Under a freezer's ceiling, this part carries the evaporator's fan, keeps fingers out of it, and closes the space behind it so that cold air can leave only downward at the back. From the cabinet's centreline, front face and floor, the liner's walls are at x ±282.5, y 685 and z 2005, with 14 mm foam strips on its sides; a baffle 520 wide ends at z 1798, its front at y 660; fixed flanges at y 330 take 4.2 mm screws at x ±193, z 1870 and 1985; and the 150 mm square fan, centred at x 0, z 1925, has holes 135 apart. As the fan runs on 230 V, the front also takes an M4 earth stud, at x -225, z 1950; the air probe's 4.2 mm screw is at x -130, z 1900. It goes in through the door between shelf rails 544 apart, works in frost at about -20 °C, and is wiped by staff; 3,000 are needed each year.

Front and floor in one folded sheet leave no seam between them for air to leak through. I use white coated aluminium, 0.91 mm thick: light to hold overhead, rustproof and easy to wipe. It is laser-cut and braked.

The cover is 540 mm wide, so it passes between the shelf rails. The remaining 12.5 mm at each side squeezes the 14 mm foam strips, and 15 mm flanges along both sides bear on them.

The floor lies on the baffle's upper edge. Behind it a notch 510 mm wide, from y 663 back, opens into the duct behind the baffle, and is the air's only large way out.

The fan's guard is cut in the front: 13 rows of slots, 6 mm high and 10 mm apart, within a 140 mm circle, with a 4 mm web up the middle. That keeps fingers out, at the price of some air resistance: about 8,500 mm² is open. The 4.5 mm holes take the fan, the earth stud and the four fixing screws, so it comes off from the front. The probe's screw cuts its thread in a 3.2 mm hole.

The model, in CadQuery:

```python
"""Fan cover. Fan guard in front; its floor closes the air path below, and lies on the baffle's edge."""

from math import sqrt
import cadquery as cq

H = 2065
DEPTH = 745
PANEL = 0.91
STOUT = 1.21
WALL = 60  # foam
IN_Y = DEPTH - WALL
IN_TOP = H - WALL
CLEAR = 4.5
PILOT = 3.2
END_X = 180
END_OUT = END_X + STOUT
COVER_X = 270
COVER_Y = 330
COVER_Z = 1798
FILLER_W = 15
FAN_PITCH = 135
FAN_Z = 1925
BAFFLE_W = 520
BAFFLE_Y = 660

# (x, z) on the cover's front
COVER_SCREWS = [(s * (END_X + 13), z) for s in (-1, 1) for z in (1870, 1985)]
PROBE_SCREWS = [(-130, 1900)]
FAN_SCREWS = [(s * FAN_PITCH / 2, FAN_Z + k * FAN_PITCH / 2) for s in (-1, 1) for k in (-1, 1)]
EARTH_SCREWS = [(-225, 1950)]


def u_line(plane, half, z, leg, t):
    """Profile of a U of sheet t thick, bent with an inside radius of t, whose floor is at z and whose legs rise by leg."""
    return (
        plane.moveTo(-half, z + leg)
        .lineTo(-half, z + 2 * t)
        .tangentArcPoint((2 * t, -2 * t))
        .lineTo(half - 2 * t, z)
        .tangentArcPoint((2 * t, 2 * t))
        .lineTo(half, z + leg)
        .lineTo(half - t, z + leg)
        .lineTo(half - t, z + 2 * t)
        .tangentArcPoint((-t, -t))
        .lineTo(2 * t - half, z + t)
        .tangentArcPoint((-t, t))
        .lineTo(t - half, z + leg)
        .close()
    )


y, rear = COVER_Y - PANEL, IN_Y - 2

# front and floor
cover = (
    cq.Workplane("YZ", origin=(3 - COVER_X, 0, 0))
    .moveTo(y, IN_TOP - 1)
    .lineTo(y, COVER_Z + 2 * PANEL)
    .tangentArcPoint((2 * PANEL, -2 * PANEL))
    .lineTo(rear, COVER_Z)
    .lineTo(rear, COVER_Z + PANEL)
    .lineTo(y + 2 * PANEL, COVER_Z + PANEL)
    .tangentArcPoint((-PANEL, PANEL))
    .lineTo(y + PANEL, IN_TOP - 1)
    .close()
    .extrude(2 * (COVER_X - 3))
)

# side flanges of the floor and of the front
floor_start = y + 3
floor_sides = u_line(
    cq.Workplane("XZ", origin=(0, floor_start, 0)), COVER_X, COVER_Z, FILLER_W, PANEL
).extrude(floor_start - rear)
front_start = COVER_Z + FILLER_W + 2
front_sides = u_line(
    cq.Workplane("XY", origin=(0, 0, front_start)), COVER_X, y, FILLER_W, PANEL
).extrude(IN_TOP - 1 - front_start)
cover = cover.union(floor_sides).union(front_sides)

# the duct's mouth
mouth = cq.Workplane("XY", origin=(5 - BAFFLE_W / 2, BAFFLE_Y + 3, COVER_Z)).box(
    BAFFLE_W - 10, IN_Y - BAFFLE_Y - 3, PANEL, centered=False
)
cover = cover.cut(mouth)

# fan guard
guard = cq.Workplane("XZ", origin=(0, y, 0))
for z in range(-60, 61, 10):
    reach = round(sqrt(70**2 - z**2))
    guard = guard.pushPoints([(s * (reach + 2) / 2, FAN_Z + z) for s in (-1, 1)]).slot2D(reach - 2, 6)
cover = cover.cut(guard.extrude(-PANEL))

# screw holes
screws = (
    cq.Workplane("XZ", origin=(0, y, 0))
    .pushPoints(COVER_SCREWS + FAN_SCREWS + EARTH_SCREWS)
    .circle(CLEAR / 2)
    .pushPoints(PROBE_SCREWS)
    .circle(PILOT / 2)
    .extrude(-PANEL)
)
cover = cover.cut(screws)

result = cover
```
